Two of these carry the drone on the ground, one in front and one behind; each joins the left skid to the right. That makes 200 a year.

Work in the leg's own plane, which leans 4.5° from upright, from the middle of its top. The top lies in a straight channel under the belly, 17 mm wide, and bears upward on seats 82 mm to each side. A plate 10 mm below the top's axis, reaching 95 mm out, holds it up through rubber. The skids' axes are 333.7 out and 328.5 down. A connector there has a plug 13.8 mm thick and 18 long, with its shoulder 15 mm from the skid's axis, and wants a 0.2 mm glue line. Cross bars with 6.9 mm pins pass through the leg 134 mm out.

In a hard landing each skid end pushes up with 270 N, on a floor that may give no grip. Nothing may stay bent. Keep a space 200 mm wide free below for payload.

Left and right in one piece means that the bending crosses the belly inside the part, and the body only feels the upward push. With the skids where they are drawn, the moment is 270 N × 252 mm = 68 N m. A 16 × 0.9 mm tube has a section modulus of 153 mm³, so it would see 445 MPa. That calls for 7075-T6, which yields at about 500.

But that wall is too weak for a floor without grip. There the hoop opens under this load, and the longer lever opens it further, until each skid has slid some 70 mm outward. The lever would grow to 322 mm, the moment to 87 N m and the stress to 570 MPa, and the leg would stay bent. So the wall is 1.2 mm, with the outside still 16. The section modulus is then 192 mm³, the slide 53 mm, the moment 270 N × 305 mm = 82.4 N m and the stress 429 MPa, which leaves a seventh in hand. The bore is 13.6 mm, too small for the connector's 13.8 mm plug. I ask the connector's designer to bring the plug down to 13.2 mm, which keeps the 0.2 mm glue line.

The tube is bent in one plane: straight for 80 mm each way in the channel, a knee of 130 mm radius, then a long bow of 350 mm down to a straight shin. At the knee the outer fibre stretches by 8/130, or 6%, which even the hard temper would take. But a landing bends the knee back open, and a tube bent cold yields early that way. Its fully plastic moment is 1.37 times the moment at first yield, so it would give at about (2 − 1.37) × 500 = 315 MPa, and the knee would stay a little open. The tube is therefore bent annealed, and hardened to T6 afterwards. The quench can warp it, so it is trued on its former before it is aged.

The top stays undrilled, because the moment is greatest there. The 7 mm holes for the cross bars sit 134 mm out, where it has fallen by a sixth, and they run through the neutral line of the bending, where they cost least. They are drilled in a jig after hardening, and the tube is painted.

The part in CadQuery (millimetres):

```python
"""Leg. The hoop lies in the XY plane; its middle runs along x, and -y is down."""

import math
import cadquery as cq

ARM_Z = 382  # the arms' plane above the floor
LEG_D = 16
LEG_WALL = 1.2  # with 0.9 the hoop would stay bent after a hard landing without grip
LEG_Z = -45
LEG_LEAN = 4.5
LEG_KNEE, KNEE_R, KNEE, THIGH, BOW_R, BOW = 80, 130, 35, 24, 350, 42  # bent annealed, and hardened to T6 afterwards
SKID_D = 12
TEE_NECK = 15
SKID_RING = (SKID_D - 0.5, 19, 4)  # a rubber buffer, stretched over the skid on each side of a tee; the gear stands on these
SKID_Z = SKID_RING[1] / 2
LEG_SLOPE = math.radians(KNEE + BOW)
LEG_DROP = (ARM_Z + LEG_Z - SKID_Z) / math.cos(math.radians(LEG_LEAN))
KNEE_END = (LEG_KNEE + KNEE_R * math.sin(math.radians(KNEE)),
            KNEE_R - KNEE_R * math.cos(math.radians(KNEE)))
THIGH_END = (KNEE_END[0] + THIGH * math.cos(math.radians(KNEE)),
             KNEE_END[1] + THIGH * math.sin(math.radians(KNEE)))
BOW_END = (LEG_KNEE + (KNEE_R - BOW_R) * math.sin(math.radians(KNEE)) + THIGH * math.cos(math.radians(KNEE)) + BOW_R * math.sin(LEG_SLOPE),
           KNEE_R + (BOW_R - KNEE_R) * math.cos(math.radians(KNEE)) + THIGH * math.sin(math.radians(KNEE)) - BOW_R * math.cos(LEG_SLOPE))
SHIN = (LEG_DROP - BOW_END[1]) / math.sin(LEG_SLOPE) - TEE_NECK
SHIN_END = (BOW_END[0] + SHIN * math.cos(LEG_SLOPE), BOW_END[1] + SHIN * math.sin(LEG_SLOPE))
BRACE_X = 134
BRACE_HOLE = 7
BRACE_DROP = KNEE_R - math.sqrt(KNEE_R**2 - (BRACE_X - LEG_KNEE) ** 2)
BRACE_PLANE = cq.Plane(
    origin=(0, -BRACE_DROP, 0),
    xDir=(1, 0, 0),
    normal=(0, math.sin(math.radians(LEG_LEAN)), math.cos(math.radians(LEG_LEAN))),
)  # in a hoop: along the skids, through the neutral line of its bending

path = (
    cq.Workplane("XY")
    .moveTo(-SHIN_END[0], -SHIN_END[1])
    .lineTo(-BOW_END[0], -BOW_END[1])
    .tangentArcPoint((-THIGH_END[0], -THIGH_END[1]), relative=False)
    .lineTo(-KNEE_END[0], -KNEE_END[1])
    .tangentArcPoint((-LEG_KNEE, 0), relative=False)
    .lineTo(LEG_KNEE, 0)
    .tangentArcPoint((KNEE_END[0], -KNEE_END[1]), relative=False)
    .lineTo(THIGH_END[0], -THIGH_END[1])
    .tangentArcPoint((BOW_END[0], -BOW_END[1]), relative=False)
    .lineTo(SHIN_END[0], -SHIN_END[1])
    .wire()
)

foot = cq.Plane(
    origin=(-SHIN_END[0], -SHIN_END[1], 0),
    xDir=(0, 0, 1),
    normal=(math.cos(LEG_SLOPE), math.sin(LEG_SLOPE), 0),
)

brace_holes = (
    cq.Workplane(BRACE_PLANE)
    .pushPoints([(BRACE_X, 0), (-BRACE_X, 0)])
    .circle(BRACE_HOLE / 2)
    .extrude(LEG_D, both=True)
)

leg = (
    cq.Workplane(foot)
    .circle(LEG_D / 2)
    .circle(LEG_D / 2 - LEG_WALL)
    .sweep(path)
    .cut(brace_holes)
)

result = leg
```
